This is the bottom of a small air chamber, at up to 5.5 bar, that floats on a piston and moves 6 mm up and down; 600 a year. Heights count from its joint with the ring below, which is 130 mm across with an 80 mm bore, a recess 98 mm wide and 3.5 mm deep, and six M5 screws on a 114 mm circle; the joint must clamp a diaphragm airtight, 0.5 mm thick with a bead 2.4 mm high at the recess's wall, and a steel tube 127 x 3 mm stands above. Up the middle comes a 20 mm sleeve that carries a stop bar, 54 x 24 x 6 mm with round ends, its underside at +16 mm in mid-travel: the bar must go in through the floor, then stop it 6 mm up against 2.3 kN, while a 64 mm disc on the piston has its top at -6.5 mm.

The stop bar has to pass the floor once and never again. A slot of 56 x 26 mm lets it through, and a quarter turn lays it across a seat at +10 mm, which meets it after 6 mm. The 32 mm throat clears the sleeve by 6 mm all round.

I turn the floor from S235, because it is welded airtight to the steel tube. It is 133 mm across and 12 mm thick, and a low pilot of 120.4 mm centres the tube.

Underneath, two steps set the seal when the faces meet metal to metal. A pilot 1.5 mm deep leaves 2.0 mm for the 2.4 mm bead, a squeeze of a sixth. A lip 3.1 mm deep leaves 0.4 mm for the 0.5 mm web and keeps the bead from being drawn inward.

The centre is relieved by 1.5 mm, so that 2 mm remain over the piston's disc when the chamber is fully down. The six M5 threads are blind, 7 mm deep, and give the air no way out along the screws.

The part in FreeCAD (millimetres):

```python
"""Chamber floor. One pilot centres the wall, the other the piston ring. The stop key passes its slot and is trapped by a quarter turn."""

import math
import FreeCAD as App
import Part
from FreeCAD import Vector

EDGE = 0.5  # chamfer on turned edges
SHEET = 3
FLOOR_D = 133
FLOOR_T = 12
CHAMBER_D = 127
BORE = 80
RING_CIRCLE = 114
RUBBER_GAP = 0.4
GLAND_W = 3
GLAND_H = 2
PILOT_H = 1.5
BEAD_D = 98
KEY_L = 54
KEY_W = 24
THROAT = 32
KEY_SEAT, KEY_SEAT_D, FLOOR_RELIEF = 10, 64, 1.5  # in the chamber's floor
RING_THREAD_L = 7


def turned(*profile):
    """A body of revolution about z from points (r, z)."""
    points = [Vector(r, 0, z) for r, z in profile]
    section = Part.Face(Part.makePolygon(points + points[:1]))
    return section.revolve(Vector(0, 0, 0), Vector(0, 0, 1), 360)


def gland_spigot(bore, recess):
    """Points (r, z) under a cover, from its bore outward: the lip that keeps a diaphragm's bead in, and the pilot that squeezes it."""
    lip, pilot, low = recess / 2 - GLAND_W, recess / 2 - 0.1, RUBBER_GAP - GLAND_H - PILOT_H
    return [(bore / 2, low + 0.3), (bore / 2 + 0.3, low), (lip - 0.3, low), (lip, low + 0.3), (lip, -PILOT_H), (pilot - 0.3, -PILOT_H), (pilot, 0.3 - PILOT_H), (pilot, 0)]


def slot(length, width, height):
    """A round-ended slot along y, standing on z = 0."""
    x, y = width / 2, (length - width) / 2
    outline = Part.Wire([
        Part.LineSegment(Vector(x, -y, 0), Vector(x, y, 0)).toShape(),
        Part.Arc(Vector(x, y, 0), Vector(0, y + x, 0), Vector(-x, y, 0)).toShape(),
        Part.LineSegment(Vector(-x, y, 0), Vector(-x, -y, 0)).toShape(),
        Part.Arc(Vector(-x, -y, 0), Vector(0, -y - x, 0), Vector(x, -y, 0)).toShape(),
    ])
    return Part.Face(outline).extrude(Vector(0, 0, height))


r, throat, register, top = FLOOR_D / 2, THROAT / 2, CHAMBER_D / 2 - SHEET - 0.3, FLOOR_T + PILOT_H
floor = turned((throat, FLOOR_RELIEF), (BORE / 2, FLOOR_RELIEF), *gland_spigot(BORE, BEAD_D), (r - EDGE, 0), (r, EDGE), (r, FLOOR_T),
               (register, FLOOR_T), (register, top - EDGE), (register - EDGE, top), (KEY_SEAT_D / 2, top), (KEY_SEAT_D / 2, KEY_SEAT), (throat, KEY_SEAT))
floor = floor.cut(slot(KEY_L + 2, KEY_W + 2, top))
for i in range(6):
    angle = math.radians(60 * i)
    centre = Vector(RING_CIRCLE / 2 * math.cos(angle), RING_CIRCLE / 2 * math.sin(angle), 0)
    floor = floor.cut(Part.makeCylinder(5 / 2, RING_THREAD_L, centre))  # blind, so that no air leaks along the screws

result = floor
Part.show(result)
```
